- Body of a small robot joint: it holds motor, planetary gear and output bearing in line, and is part of the arm's outside. 600 a year.
- Datum: front face z = 0, inward positive. Room: a 59 mm bore.
- Output bearing, 46 mm outside and 5 wide, stands 1.2 mm proud in front. A ring over it needs eight M2 threads on a 52 circle, 18° either side of 0, 90, 180 and 270°.
- Ring gear: 44 mm, z 4.3 to 16.3, with four round lobes of 8 mm on a 37.8 circle. It passes on up to 10 N m.
- Rotor bearing: 18 x 4, z 17.3 to 21.3.
- Stator: 46 mm, z 21.3 to 28.3. Its windings, 29 to 42 mm across, stand out 2 mm at each end.
- End shield: 46 pilot, seat at z = 31.8.
- Four M3 screws pass through on the 52 circle at 45°. 3 mm pins on it: front at 90°, rear at 270°.

Gear, bearings and stator must share one axis, so the housing is turned from 6061, with a bore from each end and one wall between. Outside it is 58 mm. The tie screws' 3.4 mm holes then have 1.3 mm of metal both toward the 46 mm bore and outside.

The front bore steps from 46 to 44 mm at a depth of 3.8, which leaves the bearing 1.2 proud. Four 8 mm pockets take the ring gear's lobes, so 10 N m passes by shape and the adhesive only fills the gap.

The wall is 5 mm thick and carries the rotor bearing. A ring-shaped groove 3 mm deep clears the winding heads and leaves 2 mm there, so the motor sits close behind the gear.

The M2 threads are blind. Both pin holes are reamed for a press fit. The part is milled and drilled from both ends after turning.

CAD program (build123d, mm):

```python
"""Short housing. Its front face, z = 0 in the brief, lies at z = 6.2 here; inward is positive in both."""

from collections import namedtuple
from math import cos, radians, sin
from build123d import *

def polar(r, angle, about=(0, 0)):
    return about[0] + r * cos(radians(angle)), about[1] + r * sin(radians(angle))


def bolt_circle(d, count, start=0, about=(0, 0)):
    return [polar(d / 2, start + 360 * k / count, about) for k in range(count)]


Drive = namedtuple("Drive", "name gears stack")
LONG, SHORT = Drive("Long", 14, 15), Drive("Short", 12, 7)  # with a strain wave gear; with a planetary gear
DRIVE_D = 58
DRIVE_PILOT = 46
Bearing = namedtuple("Bearing", "name bore d housing pcd")  # crossed rollers, the outside of their housing and its circle of screws
OUTPUT, WAIST = Bearing("Output", 35, 46, DRIVE_D, 52), Bearing("Waist", 50, 61, 72, 66)
BEARING_END = 10
HOUSING_Z = 6.2
GEAR_Z, GEAR_D = 10.5, 44
SPLINE_END = 23
SPLINE_PILOT = 47
ROTOR_BEARING_D = 18
TIE_PCD = OUTPUT.pcd
TIE_SCREWS = bolt_circle(TIE_PCD, 4, 45)
RING_SCREWS = {OUTPUT: bolt_circle(TIE_PCD, 4, -18) + bolt_circle(TIE_PCD, 4, 18), WAIST: bolt_circle(WAIST.pcd, 12, 15)}
LOBES, LOBE_D = bolt_circle(37.8, 4), 8  # key the planetary ring gear to its housing
KEY_AT, KEY_D = polar(TIE_PCD / 2, 270), 3  # keys the housing to its link
STOP_PIN_Z = -0.6
STOP_PIN_LENGTH = 12
TIGHT = 0.02


def wall_z(drive):
    return GEAR_Z + drive.gears


def motor_z(drive):
    return wall_z(drive) + 5


def seat_z(drive):
    return motor_z(drive) + drive.stack + 5


X, Y, Z = Vector(1, 0, 0), Vector(0, 1, 0), Vector(0, 0, 1)
ACROSS = {"x": (Plane.YZ, X), "y": (Plane.XZ, Y), "z": (Plane.XY, Z)}


def outline(*corners):
    """A polygon of (u, v) or (u, v, corner radius)."""
    with BuildSketch(mode=Mode.PRIVATE) as s:
        Polygon(*[c[:2] for c in corners], align=None)
        for u, v, r in (c for c in corners if len(c) == 3):
            fillet(s.vertices().sort_by_distance((u, v, 0))[0], r)
    return s.sketch


def circles(d, spots=((0, 0),), bore=0):
    with BuildSketch(mode=Mode.PRIVATE) as s:
        with Locations(*spots):
            Circle(d / 2)
            if bore:
                Circle(bore / 2, mode=Mode.SUBTRACT)
    return s.sketch


def boss(sketch, start, end, axis="z", at=Location(), mode=Mode.ADD):
    plane, way = ACROSS[axis]
    extrude(sketch.moved(at * Pos(way * min(start, end)) * plane.location), abs(end - start), dir=heading(at, way), mode=mode)


def cut(sketch, start, end, axis="z", at=Location()):
    boss(sketch, start, end, axis, at, Mode.SUBTRACT)


def turned(*profile, at=Location(), mode=Mode.ADD):
    """A profile of (diameter, z) or (diameter, z, corner radius), revolved about Z."""
    half = outline(*[(p[0] / 2, *p[1:]) for p in profile]).moved(at * Plane.XZ.location)
    revolve(half.faces(), Axis.Z.located(at), mode=mode)


THREAD_PITCH = {2: 0.4, 2.5: 0.45, 3: 0.5, 4: 0.7, 5: 0.8, 6: 1}


def blind_thread(d, spots, start, end, axis="z", at=Location()):
    """A thread from start to end, with its tap drill three pitches deeper."""
    pitch = THREAD_PITCH[d]
    cut(circles(d, spots), start, end, axis, at)
    cut(circles(d - pitch, spots), start, end + (3 if end > start else -3) * pitch, axis, at)


def blind_ream(d, spots, start, end, axis="z", at=Location()):
    """A dowel's hole from start to end, with its drill 1.5 deeper."""
    cut(circles(d, spots), start, end, axis, at)
    cut(circles(round(d) - 0.2, spots), start, end + (1.5 if end > start else -1.5), axis, at)


def heading(frame, way):
    return (frame * Pos(way)).position - frame.position


def bearing_seat(bearing):
    """The part of a housing's profile from the seat's shoulder out to the rim."""
    return [(bearing.d, BEARING_END), (bearing.d, HOUSING_Z + 0.3), (bearing.d + 0.6, HOUSING_Z), (bearing.housing - 0.6, HOUSING_Z), (bearing.housing, HOUSING_Z + 0.3)]


def stop_pin_at(bearing):
    return 0, bearing.pcd / 2


def stop_pin_hole(bearing):
    blind_ream(KEY_D - TIGHT, [stop_pin_at(bearing)], HOUSING_Z, STOP_PIN_Z + STOP_PIN_LENGTH)


def housing_blank(drive):
    wall, motor, end = wall_z(drive), motor_z(drive), seat_z(drive) - 1.5
    mouth = {LONG: [(SPLINE_PILOT, wall), (SPLINE_PILOT, SPLINE_END + 0.3), (SPLINE_PILOT + 0.6, SPLINE_END), (DRIVE_D - 0.6, SPLINE_END), (DRIVE_D, SPLINE_END + 0.3)],
             SHORT: [(GEAR_D, wall), (GEAR_D, BEARING_END), *bearing_seat(OUTPUT)]}
    with BuildPart() as p:
        turned((DRIVE_D, end - 0.3), (DRIVE_D - 0.6, end), (DRIVE_PILOT + 0.6, end), (DRIVE_PILOT, end - 0.3), (DRIVE_PILOT, motor),
               (ROTOR_BEARING_D + 0.6, motor), (ROTOR_BEARING_D, motor - 0.3), (ROTOR_BEARING_D, wall + 1), (16.5, wall + 1), (16.5, wall), *mouth[drive])
    return p.part


def housing(drive):
    with BuildPart() as p:
        add(housing_blank(drive))
        cut(circles(43, bore=22), wall_z(drive) + 2, motor_z(drive))  # room for the winding heads
        cut(circles(3.4, TIE_SCREWS), 0, seat_z(drive))
        blind_ream(KEY_D - TIGHT, [KEY_AT], seat_z(drive), seat_z(drive) - 5.5)
    return p.part


with BuildPart() as p:
    add(housing(SHORT))
    cut(circles(LOBE_D, LOBES), HOUSING_Z, wall_z(SHORT))
    blind_thread(2, RING_SCREWS[OUTPUT], HOUSING_Z, HOUSING_Z + 6.5)
    stop_pin_hole(OUTPUT)

result = p.part
```
